Design the catch that holds a plug-in unit in its bay. Datum: the case's lower left front corner, x right, y back, z up, mm.

It lies inside the left wall, which is 0.8 thick and starts at y 2. The wall offers two 2.6 holes at y 64 and 72, z 19, and openings at y 6 to 20, z 10.5 to 14 and 24 to 27.5. Through these the catch must stand 3 outside the wall and meet a bay edge at y 6.7. Going in, the bay's wall must push it aside by itself.

It ends in a thumb piece 17.4 high, centred on x 5.8, between y -29.4 and -10. A thumb pressing that to the right with at most 15 N must sink the catch flush. An inlet flange starts at x 6.7, from y -3.6 to 0. The catch must resist a 70 N tug and return unaided. 50,000 a year.

One strip can be catch, spring and lever at once, which avoids a pivot. It is 420 stainless, 16 x 1 mm, formed soft in a progressive die and then hardened. A kink ahead of the rivets lets the strip lean back onto the wall's front edge, and it is set to press there by 1.5 mm, so it returns by itself. A strip made to its fitted shape would only touch that edge and not press at all. So the program draws the free shape: from the kink at y 53 it leans about 1.7° further, and lies 1.5 mm further left at y 2. The wall's edge pushes it back as the rivets draw the root down.

A tooth is folded from each edge: square in front to hold, ramped at about 22° behind. The ramp runs on round the fold and ends inside the wall, so the bay's edge meets no step. Reliefs beside the teeth free their bends.

Pressed at the thumb piece's middle, 84 mm from the front rivet, the teeth sink at about 11 N. The strip meets the inlet's flange at 13 N, with 13 × 84/(13.4 × 1²/6) = 490 MPa at the rivet hole, which soft steel would not spring back from. The tongue jogs inwards, to about x 5.8 once fitted, and has two 1.6 mm holes to key the thumb piece.

CAD program (FreeCAD, mm):

```python
"""Latch, drawn free: once fitted, the wall's front edge holds its arm back by about 1.7 degrees."""

from math import atan, cos, degrees, radians, tan

import FreeCAD as App
import Part
from FreeCAD import Vector

T = 0.8  # the case's sheet, and the inside radius of the case's bends
BEND = 2 * T  # outside radius of the case's bends
RELIEF = BEND + T / 2  # the wall's front edge, on which the strip leans
LATCH_T = 1
LATCH_W = 16
LATCH_Z = 19
LATCH_R = 1.5
LATCH_END, RIVET_Y, RIVET_D = 77, (64, 72), 2.5
KINK_Y = (53, 57)
KINK_RISE = 1.1
PRELOAD = 1.5  # the kink presses the strip on the wall
LEAN = degrees(atan(KINK_RISE / (KINK_Y[0] - RELIEF)))  # as fitted
SET = degrees(atan((KINK_RISE + PRELOAD) / (KINK_Y[0] - RELIEF))) - LEAN  # the free strip leans this much more
TOOTH_Y, TOOTH_LAND, TOOTH_OUT, TOOTH_RELIEF = (7, 19), 2.5, 3, 1.5  # a tooth on each edge: square in front, a ramp behind
NOSE_L, NOSE_ANGLE = 3, 30  # the ramp runs on round the tooth's bend and ends inside the wall, so that the bay's edge meets no step
JOG_Y, JOG_ANGLE, TONGUE_W, TONGUE_Y = -6.8, 85, 15, -28
PADDLE_X = 5.8
PADDLE_Y = (-29.4, -10)

X, Y, Z = Vector(1, 0, 0), Vector(0, 1, 0), Vector(0, 0, 1)


def around(middle, size):
    return middle - size / 2, middle + size / 2


def strip(normal, span, points, t, r):
    """Sheet bent along the middle line through points, which lie in the plane; r is the inside radius."""
    last = points[0] + normal.cross((points[1] - points[0]).normalize()) * (t / 2)
    outline = []
    for path in points, points[::-1]:  # out along one side, back along the other
        ways = [(b - a).normalize() for a, b in zip(path, path[1:])]
        aside = [normal.cross(way) * (t / 2) for way in ways]
        for k, corner in enumerate(path[1:-1]):
            half = ways[k].getAngle(ways[k + 1]) / 2
            setback = (r + t / 2) * tan(half)
            start = corner - ways[k] * setback + aside[k]
            end = corner + ways[k + 1] * setback + aside[k + 1]
            centre = corner + (ways[k + 1] - ways[k]).normalize() * ((r + t / 2) / cos(half))
            middle = centre + ((start + end) * 0.5 - centre).normalize() * (start - centre).Length
            outline += [Part.LineSegment(last, start), Part.Arc(start, middle, end)]
            last = end
        for end in path[-1] + aside[-1], path[-1] - aside[-1]:
            outline.append(Part.LineSegment(last, end))
            last = end
    face = Part.Face(Part.Wire([piece.toShape() for piece in outline]))
    face.translate(normal * span[0])
    return face.extrude(normal * (span[1] - span[0]))


def latch_line():
    """The free strip's middle line, from its root to the tip of its tongue."""
    x = T + LATCH_T / 2
    jog = x + tan(radians(LEAN)) * (JOG_Y - RELIEF)
    fitted = [
        Vector(jog, JOG_Y, 0),
        Vector(PADDLE_X, JOG_Y - (PADDLE_X - jog) / tan(radians(JOG_ANGLE)), 0),
        Vector(PADDLE_X, TONGUE_Y, 0),
    ]
    return [
        Vector(x, LATCH_END, 0),
        Vector(x, KINK_Y[1], 0),
        Vector(x + KINK_RISE, KINK_Y[0], 0),
        *[free.multVec(p) for p in fitted],
    ]


def latch_teeth():
    """A channel whose two flanges are the teeth; its web lies on x = 0."""
    (y0, y1), edge = TOOTH_Y, (LATCH_W - LATCH_T) / 2
    root, tip = -LATCH_T / 2 - LATCH_R, -TOOTH_OUT - T - LATCH_T / 2 - tan(radians(LEAN)) * (y0 - RELIEF)
    line = [Vector(tip, 0, -edge), Vector(0, 0, -edge), Vector(0, 0, edge), Vector(tip, 0, edge)]
    teeth = strip(Y, TOOTH_Y, line, LATCH_T, LATCH_R)
    side = [(tip, y0 + TOOTH_LAND), (root, y1 - NOSE_L), (root, y1), (tip, y1), (tip, y0 + TOOTH_LAND)]
    ramp = Part.Face(Part.makePolygon([Vector(x, y, -LATCH_W) for x, y in side])).extrude(Z * (2 * LATCH_W))
    # the cut stays square to the strip
    length, depth = 2 * LATCH_R + LATCH_T, LATCH_R + LATCH_T
    pivot = Vector(root, y1 - NOSE_L, edge + root)
    corners = [(-depth, 0), (-depth, length), (0, length), (0, 0), (-depth, 0)]
    near = Part.makePolygon([pivot + Vector(x, 0, z) for x, z in corners])
    far = near.rotated(pivot, Y, NOSE_ANGLE).translated(Y * NOSE_L)
    nose = Part.makeLoft([near, far], True)
    return teeth.cut(ramp).cut(nose).cut(nose.mirror(Vector(0, 0, 0), Z))


# turns all that lies ahead of the kink from its fitted place to its free one
kink = Vector(T + LATCH_T / 2 + KINK_RISE, KINK_Y[0], 0)
free = App.Placement(kink, App.Rotation(Z, -SET)) * App.Placement(kink * -1, App.Rotation())

arm = (
    free
    * App.Placement(Vector(T + LATCH_T / 2, RELIEF, LATCH_Z), App.Rotation(Z, -LEAN))
    * App.Placement(Vector(0, -RELIEF, 0), App.Rotation())
)
web = LATCH_W - 2 * (LATCH_T + LATCH_R) - LATCH_T

latch = strip(Z, around(LATCH_Z, LATCH_W), latch_line(), LATCH_T, LATCH_R)
bay_l = TOOTH_Y[1] - TOOTH_Y[0] + 2 * TOOTH_RELIEF
bays = Part.makeCompound(
    [
        Part.makeBox(2 * LATCH_T, bay_l, LATCH_W, Vector(-LATCH_T, TOOTH_Y[0] - TOOTH_RELIEF, z - LATCH_W / 2))
        for z in around(0, web + LATCH_W)
    ]
)
bays.Placement = arm
teeth = latch_teeth()
teeth.Placement = arm
latch = latch.cut(bays).fuse(teeth).removeSplitter()

cuts = [
    Part.makeBox(2 * PADDLE_X, -TONGUE_Y, LATCH_W, Vector(0, PADDLE_Y[1] - 1.5 + TONGUE_Y, z - LATCH_W / 2))
    for z in around(LATCH_Z, TONGUE_W + LATCH_W)
]
cuts += [Part.makeCylinder(RIVET_D / 2 + 0.05, 2 * PADDLE_X, Vector(0, y, LATCH_Z), X) for y in RIVET_Y]
cuts += [
    Part.makeCylinder(0.8, 2 * PADDLE_X, Vector(0, y, LATCH_Z), X)
    for y in around(sum(PADDLE_Y) / 2, 6)  # the paddle keys through these
]

result = latch.cut(Part.makeCompound(cuts)).removeSplitter()
Part.show(result)
```
